A cylinder rod presses workpieces through this pad, which also locks a steel tool block on the rod. Datum: its seat in the block, upward positive.

- The M10 x 1.25 rod end stands 10 mm above the seat.
- The seat is the floor of a recess 16.5 mm across and 2 mm deep; the block's flat top surrounds it.
- Locking torque 15 N m, about 7.5 kN, applied with an open spanner above the block.
- The flat pressing face must be at least 25 mm across and lie no higher than +33 mm.
- Thrust is 491 N at most and may act on the edge of the face.
- Indoor use, bare hands and oily parts.
- Yearly need: 6,000.

A round part with an inside thread suits free-cutting steel bar: turn, tap, mill two flats, zinc plate.

The foot is 16 mm across and 2.2 mm high in a 2 mm recess. The neck therefore stays 0.2 mm above the block, and all the locking force goes through the foot: 7,500 N / 98 mm² = 77 MPa.

The neck is 20 mm across, with 17 mm flats up to +10 mm, so a spanner has 8 mm above the block. The head is 30 mm across. After its 0.6 mm chamfer the flat face measures 28.8 mm. A 1 mm fillet joins neck and head, where load on the edge bends the head.

The thread is 12 mm deep for 10 mm of rod, so the rod never bottoms before the foot seats. Above the drill's point 3.9 mm of steel remain. The pad is 21 mm high in all.

CAD program (build123d, mm):

```python
"""Pad."""

import math
from build123d import *

def tan(degrees):
    return math.tan(math.radians(degrees))


UP = (Align.CENTER, Align.CENTER, Align.MIN)
DOWN = (Align.CENTER, Align.CENTER, Align.MAX)
LEAD_IN = 0.3
DRILL_POINT = 118
ROD_THREAD = 10.0
ROD_PITCH = 1.25
PAD_SEAT_D, PAD_SEAT_DEPTH = 16.5, 2.0  # leaves block and pad 10 mm of the rod's thread each
PAD_D, PAD_HEAD, PAD_EDGE = 30.0, 6.5, 0.6
NECK_D, NECK_TOP, NECK_FILLET = 20.0, 14.5, 1.0
PAD_FOOT_D, PAD_FOOT = PAD_SEAT_D - 0.5, PAD_SEAT_DEPTH + 0.2
PAD_FLATS_AF, PAD_FLATS_HEIGHT = 17.0, PAD_SEAT_DEPTH + 8.0  # 8 mm stand above the block, for a DIN 3110 spanner
ROD_CORE = ROD_THREAD - ROD_PITCH
PAD_THREAD_DEPTH, PAD_DRILL_DEPTH = 12.0, 14.5


def half_section(points):
    """Half section of a round piece from (diameter, z) corners."""
    with BuildSketch(Plane.XZ) as half:
        with BuildLine():
            Polyline([(d / 2, z) for d, z in points], close=True)
        make_face()
    return half.sketch


def point_of(d):
    """Length of a twist drill's point."""
    return d / 2 / tan(DRILL_POINT / 2)


def drilled(d, mouth, end):
    """Half section of a drilled hole along z, with its point beyond end."""
    return half_section([(0, mouth), (d, mouth), (d, end), (0, end + math.copysign(point_of(d), end - mouth))])


with BuildPart() as pad:
    Cylinder(PAD_FOOT_D / 2, PAD_FOOT, align=UP)
    with Locations((0, 0, NECK_TOP)):
        Cylinder(NECK_D / 2, NECK_TOP - PAD_FOOT, align=DOWN)
        Cylinder(PAD_D / 2, PAD_HEAD, align=UP)
    foot, neck, head = (rounds.sort_by(Axis.Z) for rounds in pad.edges().filter_by(GeomType.CIRCLE).group_by(SortBy.RADIUS))
    fillet(neck[-1], NECK_FILLET)
    chamfer(head, PAD_EDGE)
    chamfer([foot[0], neck[0]], LEAD_IN)
    with Locations(Plane.YX):
        CounterSinkHole(ROD_THREAD / 2, ROD_THREAD / 2 + LEAD_IN, PAD_THREAD_DEPTH, 90)
    revolve(drilled(ROD_CORE, 0, PAD_DRILL_DEPTH), Axis.Z, mode=Mode.SUBTRACT)
    with GridLocations(PAD_FLATS_AF + NECK_D, 0, 2, 1):
        Box(NECK_D, NECK_D, PAD_FLATS_HEIGHT, align=UP, mode=Mode.SUBTRACT)

result = pad.part
```
